This is the fixed body of a motorcycle's cable brake lever. Datum: bar axis along x, clamp centre at the origin, y forward, z up; mm.

- Bar 22.2. A cap closes the rear, pulled up by two M6 bolts at x 0, z ±17, 6 kN each, reaching to y 11.
- Pivot bolt along z at (3.5, 27): 7.95 shank, shoulder at z −5.1, head underside at 7.8, M5 tail to −18.6, with a 6.2 high nut.
- Lever tongue: 6.9 thick about z 0, R6.3 round the pivot. At rest the lever's shoulder must stop on the line (−9.2, 45.5) to (12.1, 40.1).
- Cable adjuster: M8 × 1.25, 24 stem, entering at (−28.8, 41.5) toward (−6.1, 50.6), with a lock ring against the entry face. The 2 mm wire is laid in from the front.
- Loads: pivot 1,020 N, adjuster thrust 820 N.
- Mud and rain; 100,000 a year.

Five interfaces in one body, at this volume, point to an A380 die casting, powder coated, with slides for saddle, fork and wire slit. Nose face, fork, pivot bore and threads are machined.

The saddle stops 0.5 mm short of the bar's axis, so the split stays open and the bolts grip the bar. Each boss is 13.5 mm round, over twice the M6 thread. The bolts bend the body hardest where bosses and ring meet the arm, so those corners sweep in with R6 and R1.5.

The fork is 7.2 mm wide, 0.3 mm over the tongue. One 8 mm bore runs through the upper ear and 1.5 mm into the lower, where the bolt's shoulder seats. A 3.5 mm pad below gives the M5 thread 5.1 mm.

The slit is about 3.3 mm wide where it leaves the adjuster's hole and widens to the front. Pockets from below even out the walls.

CAD program (FreeCAD, mm):

```python
"""Perch."""

import FreeCAD as App
import Part
from FreeCAD import Vector
from math import cos, radians, sin, tan

DRAFT, CORE_DRAFT = 2, 3
EDGE_R, SMALL_R = 0.8, 0.5
HEIGHT = 15  # perch arm and lever head
HOLLOW_DEPTH, HOLLOW_R = 10.5, 1.2  # pockets from below that keep the walls even
BAR_D, COAT_ROOM = 22.2, 0.1  # standard 7/8 in handlebar; the saddles are cast larger by their coat
CLAMP_D, CLAMP_W, SPLIT, RIM_R = 32.6, 20, 1, 1.2
BOLT_D = 6
BOLT_Z = 17
BOSS_R, BOSS_END, BOSS_FLARE = 6.75, 13.5, 4
BOSS_BLEND, ARM_BLEND = 6, 1.5  # the ends of the bosses and the ring sweep into the arm, where the bolts bend the perch most
LUG_SINK = 0.05
PIVOT = (3.5, 27)
PIVOT_D = 8
PIVOT_LEAD = 0.5
PIVOT_THREAD = 5
SEAT_DEPTH = 1.5  # of the shank in the lower ear, where its shoulder bears on 29 mm2
RUN_OUT_D, RUN_OUT = 5.1, 0.8  # plain lead under that seat, for the bolt's neck
PAD_D, PAD_H = 9.5, 3.5  # under the lower ear, for a full diameter of thread
FORK_W = 7.2
FORK_CENTRE, FORK_R = (15, 41.2), 25  # round floor of the fork
EAR_END, EAR_R, NOTCH = 40, 4, (-9.2, 45.5)
NOTCH_R = 0.01  # all but sharp at mid-height; the draft widens it
WAIST_Y, WAIST_R = 22.5, 5
CABLE_ANGLE, CABLE_OFFSET = 22, 25.5
NOSE_FACE, NOSE_END, NOSE_BACK, NOSE_FRONT, NOSE_TAPER = -24.5, -6, 7, 32.5, 1
NOSE_STOCK = 0.6  # milled off the nose, for a square seat under the lock ring
NOSE_HOLLOW = [(-21, 9.5), (-12, 4), (-11, 19), (-21, 19)]  # cored from below
WAIST_HOLLOW = [(-7, 18), (0, 18), (-7, 25)]  # in the perch's own frame, at the toe of the boss's blend
SLIT_W = 3  # loading slit of nose, ring and adjuster, for a 2 mm wire
SLIT_FLOOR, SLIT_REACH = 1, 15  # the nose's slit is cast short of the axis, so the drill's centre stands in metal
THREAD_D = 8


def by_cable(along, across):
    """A point of the perch, measured from the pivot along and across the cable."""
    c, s = cos(radians(CABLE_ANGLE)), sin(radians(CABLE_ANGLE))
    return (PIVOT[0] + along * c - across * s, PIVOT[1] + along * s + across * c)


CABLE = Vector(cos(radians(CABLE_ANGLE)), sin(radians(CABLE_ANGLE)), 0)
BOLT_PLACES = [(0, BOLT_Z), (0, -BOLT_Z)]


def nearest(shape, point):
    """The edge whose centre is nearest to a point."""
    return min(shape.Edges, key=lambda e: (e.CenterOfMass - point).Length)


def prism(points, direction):
    """A polygon, extruded."""
    return Part.Face(Part.makePolygon(points + points[:1])).extrude(direction)


def outline(corners, inset, z):
    """A wire round (point, radius) corners, counterclockwise, moved inward; inner corners have a negative radius."""
    points = [Vector(*point, z) for point, _ in corners]
    up = Vector(0, 0, 1)
    turns = []
    for i, (_, radius) in enumerate(corners):
        corner = points[i]
        n1 = up.cross((corner - points[i - 1]).normalize())
        n2 = up.cross((points[(i + 1) % len(points)] - corner).normalize())
        mitre = (n1 + n2) * (1 / (1 + n1.dot(n2)))
        if radius:
            centre = corner + mitre * radius
            r = radius - inset
            middle = (n1 + n2).normalize()
            turns.append([centre - n1 * r, centre - middle * r, centre - n2 * r])
        else:
            turns.append([corner + mitre * inset])

    edges = []
    for i, turn in enumerate(turns):
        if len(turn) == 3:
            edges.append(Part.Arc(*turn).toShape())
        edges.append(Part.LineSegment(turn[-1], turns[(i + 1) % len(turns)][0]).toShape())
    return Part.Wire(edges)


def drafted(corners, z, height, draft):
    """A solid that stands on an outline at z and narrows upward."""
    inset = height * tan(radians(draft))
    return Part.makeLoft([outline(corners, 0, z), outline(corners, inset, z + height)], True, True)


def hollow(corners):
    """A drafted pocket from below, which keeps a casting's walls even."""
    pocket = drafted([(corner, 0) for corner in corners], -HEIGHT / 2 - 1, HOLLOW_DEPTH + 1, CORE_DRAFT)
    return pocket.makeFillet(HOLLOW_R, [e for e in pocket.Edges if e.CenterOfMass.z > -HEIGHT / 2])


def upper_boss():
    """The upper bolt lug: a round tip on flanks that widen toward the ring, swept into the arm."""
    flare = radians(BOSS_FLARE)
    tip_x, tip_z = BOSS_R * cos(flare), BOLT_Z + BOSS_R * sin(flare)
    foot = tip_x + tip_z * tan(flare)
    left, right = Vector(-tip_x, 0, tip_z), Vector(tip_x, 0, tip_z)
    flanks = Part.makePolygon([left, Vector(-foot, 0, 0), Vector(foot, 0, 0), right])
    tip = Part.Arc(right, Vector(0, 0, BOLT_Z + BOSS_R), left).toShape()
    lug = Part.Face(Part.Wire(flanks.Edges + [tip])).extrude(Vector(0, WAIST_Y, 0))

    toe = HEIGHT / 2 - LUG_SINK
    end = [(SPLIT / 2 + BOSS_END - z * tan(radians(DRAFT)), z) for z in (CLAMP_D, toe)]
    profile = [(0, 0), (0, CLAMP_D), *end, (WAIST_Y, toe), (WAIST_Y, 0)]
    side = prism([Vector(-CLAMP_W, y, z) for y, z in profile], Vector(2 * CLAMP_W, 0, 0))
    side = side.makeFillet(BOSS_BLEND, [nearest(side, Vector(0, *end[1]))])

    boss = lug.common(side)
    return boss.makeFillet(RIM_R, [nearest(boss, Vector(0, BOSS_END, BOLT_Z + BOSS_R))])


def perch_body(stock):
    """The perch's outer shape, with that much stock on the face of the nose."""
    half, face = CLAMP_W / 2, NOSE_FACE - stock
    nose = [by_cable(NOSE_END, NOSE_FRONT), by_cable(face, NOSE_FRONT - NOSE_TAPER), by_cable(face, NOSE_BACK)]
    top = half - CLAMP_D * tan(radians(DRAFT))
    ring = Part.makeCylinder(CLAMP_D / 2, 2 * CLAMP_W, Vector(CLAMP_W, 0, 0), Vector(-1, 0, 0)).common(
        prism(
            [Vector(-half, 0, 0), Vector(half, 0, 0), Vector(top, 0, CLAMP_D), Vector(-top, 0, CLAMP_D)],
            Vector(0, CLAMP_D, 0),
        )
    )

    corners = [
        ((half, 0), 0),
        ((half, EAR_END), EAR_R),
        (NOTCH, -NOTCH_R),
        *[(corner, RIM_R) for corner in nose],
        ((-half, WAIST_Y), -WAIST_R),
        ((-half, 0), 0),
    ]
    arm = drafted(corners, 0, HEIGHT / 2, DRAFT).fuse(ring).removeSplitter()
    arm = arm.makeFillet(ARM_BLEND, [nearest(arm, Vector(0, CLAMP_D / 2, HEIGHT / 2))])
    rims = [
        e
        for e in arm.Edges
        if e.CenterOfMass.z > HEIGHT / 2 - 0.01 and abs(e.tangentAt(e.FirstParameter).x) < 0.999
    ]
    arm = arm.makeFillet(EDGE_R, rims)

    # the flanks of the boss meet the ring in two arcs
    boss_foot = App.BoundBox(-BOSS_R - 1, 5, 12, BOSS_R + 1, 10, 16)
    split = Part.makeBox(2 * CLAMP_D, SPLIT, 2 * CLAMP_D, Vector(-CLAMP_D, -SPLIT / 2, -CLAMP_D))
    body = arm.fuse(upper_boss()).cut(split)
    body = body.makeFillet(EDGE_R, [e for e in body.Edges if boss_foot.isInside(e.CenterOfMass)])
    body = body.fuse(body.mirror(Vector(0, 0, 0), Vector(0, 0, 1))).removeSplitter()

    pad_foot = Vector(*PIVOT, -HEIGHT / 2)
    pad = Part.makeCone(
        PAD_D / 2,
        PAD_D / 2 + PAD_H * tan(radians(CORE_DRAFT)),
        PAD_H,
        Vector(*PIVOT, -HEIGHT / 2 - PAD_H),
        Vector(0, 0, 1),
    )
    body = body.fuse(pad)
    return body.makeFillet(SMALL_R, [nearest(body, pad_foot)])


def nose_slit():
    """The cast loading slit, which widens from the adjuster's hole to the front."""
    floor, mouth = SLIT_W / 2, SLIT_W / 2 + SLIT_REACH * tan(radians(CORE_DRAFT))
    inner = CABLE_OFFSET + SLIT_FLOOR
    outer = inner + SLIT_REACH
    section = [(outer, -mouth), (outer, mouth), (inner, floor), (inner, -floor)]
    slit = prism(
        [Vector(*by_cable(NOSE_FACE - SLIT_W, across), z) for across, z in section],
        CABLE * -NOSE_FACE,
    )
    return slit.makeFillet(
        EDGE_R,
        [nearest(slit, Vector(*by_cable(NOSE_FACE / 2, inner), z)) for z in (-floor, floor)],
    )


def pivot_lead(top):
    """The countersink that leads the pivot bolt into a face at that height."""
    return Part.makeCone(
        PIVOT_D / 2 + PIVOT_LEAD,
        PIVOT_D / 2 - PIVOT_LEAD,
        2 * PIVOT_LEAD,
        Vector(*PIVOT, top),
        Vector(0, 0, -1),
    )


# the room of the handlebar
saddle = Part.makeCylinder((BAR_D + COAT_ROOM) / 2, 2 * CLAMP_W, Vector(-CLAMP_W, 0, 0), Vector(1, 0, 0))

milled = prism(
    [
        Vector(*by_cable(NOSE_FACE, CABLE_OFFSET + across), z)
        for across, z in [
            (-2 * HEIGHT, -2 * HEIGHT),
            (2 * HEIGHT, -2 * HEIGHT),
            (2 * HEIGHT, 2 * HEIGHT),
            (-2 * HEIGHT, 2 * HEIGHT),
        ]
    ],
    CABLE * (-2 * NOSE_STOCK),
)

perch = (
    perch_body(NOSE_STOCK)
    .cut(milled)
    .cut(saddle)
    .cut(nose_slit())
    .cut(hollow([by_cable(*corner) for corner in NOSE_HOLLOW]))
    .cut(hollow(WAIST_HOLLOW))
    .cut(pivot_lead(HEIGHT / 2))
    .cut(Part.makeCylinder(FORK_R, FORK_W, Vector(*FORK_CENTRE, -FORK_W / 2)))
)

# one bore through the upper ear into the lower, and M5 under it
seat = Vector(*PIVOT, -FORK_W / 2 - SEAT_DEPTH)
perch = (
    perch.cut(Part.makeCylinder(PIVOT_D / 2, HEIGHT, seat))
    .cut(Part.makeCylinder(RUN_OUT_D / 2, RUN_OUT, seat, Vector(0, 0, -1)))
    .cut(Part.makeCylinder(PIVOT_THREAD / 2, HEIGHT, seat, Vector(0, 0, -1)))
)

# M6 for the clamp bolts
for x, z in BOLT_PLACES:
    perch = perch.cut(Part.makeCylinder(BOLT_D / 2, BOSS_END + 1, Vector(x, 0, z), Vector(0, 1, 0)))

# M8 for the adjuster
perch = perch.cut(
    Part.makeCylinder(THREAD_D / 2, -NOSE_FACE, Vector(*by_cable(NOSE_FACE, CABLE_OFFSET), 0), CABLE)
)

result = perch
Part.show(result)
```
